This slider holds the sprung lid of a desk socket shut, 30,000 a year; y 0 is the front edge of the lid's opening, positive toward the lid, and z 0 the lid's top. The lid's front face is at y 0.6 mm with a pocket 15 mm wide, reaching back to y 2.7 mm, from z −1.3 to −3.55; the lid lifts with 11 N, and on closing its lip comes down on the slider with up to 25 N. The slider runs in a channel 14.4 mm wide at the top, on a plate at z −12.6, under a roof at z −7.2 from y −22 to −16 and another at z −1.5 near the lid; a 7 mm wide wedge, sloping 35° from vertical and crossing z −7.4 at y −12.5, draws it 1.96 mm toward −y, and a 4 mm spring with its axis at z −10.55 returns it from a wall at y −22.6, needing 8.6 mm of length.

A sloped window, a nose and a spring pocket in one small piece call for a casting, and zinc runs well on greased guides. It is tumbled and left unpainted, so its running play stays as cast.

The nose is 1.8 mm thick and reaches y 2, which puts it 1.4 mm into the lid. The 1.96 mm draw frees it with over 0.5 mm to spare. A 45° slope on its upper edge lets the lid's lip push it aside. Where it leaves the neck, 3.4 mm back, 25 N gives 85 / (14 x 1.8² / 6) = 11 MPa. The foot of the upright neck bears more: it is 1.7 mm thick with its middle 4.9 mm back, which gives 25 x 4.9 / (14 x 1.7² / 6) = 18 MPa, still little for cast zinc.

The nose overhangs the heel, so a closing lid tries to lift the tail. The low tail therefore runs 0.2 mm under the roof.

The window is 10.2 mm wide, clear of the wedge's sides, with its front wall at 35°. An open pocket in the tail holds the spring.

CAD program (CadQuery, mm):

```python
"""Catch. Here y 0 lies 28 mm behind the front edge of the lid's opening, toward the lid, so that edge is at y -28; z 0 is the lid's top."""

from math import radians, tan
import cadquery as cq

DRAFT = 1.5
ROOT_R = 0.4
WEDGE_ANGLE = 35
SLOPE = tan(radians(WEDGE_ANGLE))
CATCH_W, CATCH_FRONT, CATCH_TOP, CATCH_UNDER = 14, -47.5, -7.4, -12.6
NOSE_TIP, NOSE_TOP, NOSE_UNDER, NECK_FRONT, NECK_REAR, HEEL = -26, -1.7, -3.5, -31.8, -29.4, -31
RAMP_Y, RAMP_REAR, WEDGE_W = -40.5, -34.5, 7  # the window with the ramp, on the catch's top
RETURN_D = 4
RETURN_TO = -42


def drafted_sides(under, top):
    """A long bar along y, with the given half widths at CATCH_UNDER and at NOSE_TOP."""
    return (
        cq.Workplane("XZ")
        .polyline([(-under, CATCH_UNDER), (under, CATCH_UNDER), (top, NOSE_TOP), (-top, NOSE_TOP)])
        .close()
        .extrude(60, both=True)
    )


def spring_pocket():
    return (
        cq.Workplane("XY", origin=(0, RETURN_TO + 0.05 - 3, CATCH_UNDER))
        .rect(RETURN_D + 0.5, 6)
        .extrude(RETURN_D + 0.3, taper=DRAFT * 2)
    )


ramp = NOSE_TOP - NOSE_UNDER - 0.3
half_w = CATCH_W / 2 + 0.15
catch = (
    cq.Workplane("YZ")
    .polyline([
        (CATCH_FRONT, CATCH_UNDER), (HEEL, CATCH_UNDER), (NECK_REAR, NOSE_UNDER), (NOSE_TIP, NOSE_UNDER),
        (NOSE_TIP, NOSE_TOP - ramp), (NOSE_TIP - ramp, NOSE_TOP), (NECK_FRONT + 0.2, NOSE_TOP),
        (NECK_FRONT, CATCH_TOP), (CATCH_FRONT + 0.2, CATCH_TOP),
    ])
    .close()
    .extrude(CATCH_W, both=True)
    .edges("|X")
    .edges(cq.selectors.NearestToPointSelector((0, NECK_FRONT, CATCH_TOP)))
    .fillet(ROOT_R)
    .intersect(drafted_sides(half_w, half_w - (NOSE_TOP - CATCH_UNDER) * tan(radians(1))))
)

# the window with the ramp
window_w = WEDGE_W / 2 + 1.6  # half the width, at the catch's top
window = (
    cq.Workplane("YZ")
    .polyline([
        (RAMP_Y, CATCH_TOP), (RAMP_Y + (CATCH_TOP - CATCH_UNDER) * SLOPE, CATCH_UNDER),
        (RAMP_REAR, CATCH_UNDER), (RAMP_REAR + 0.2, CATCH_TOP),
    ])
    .close()
    .extrude(CATCH_W, both=True)
    .intersect(drafted_sides(
        window_w - (CATCH_TOP - CATCH_UNDER) * tan(radians(DRAFT)),
        window_w + (NOSE_TOP - CATCH_TOP) * tan(radians(DRAFT)),
    ))
)

result = catch.cut(window).cut(spring_pocket())
```
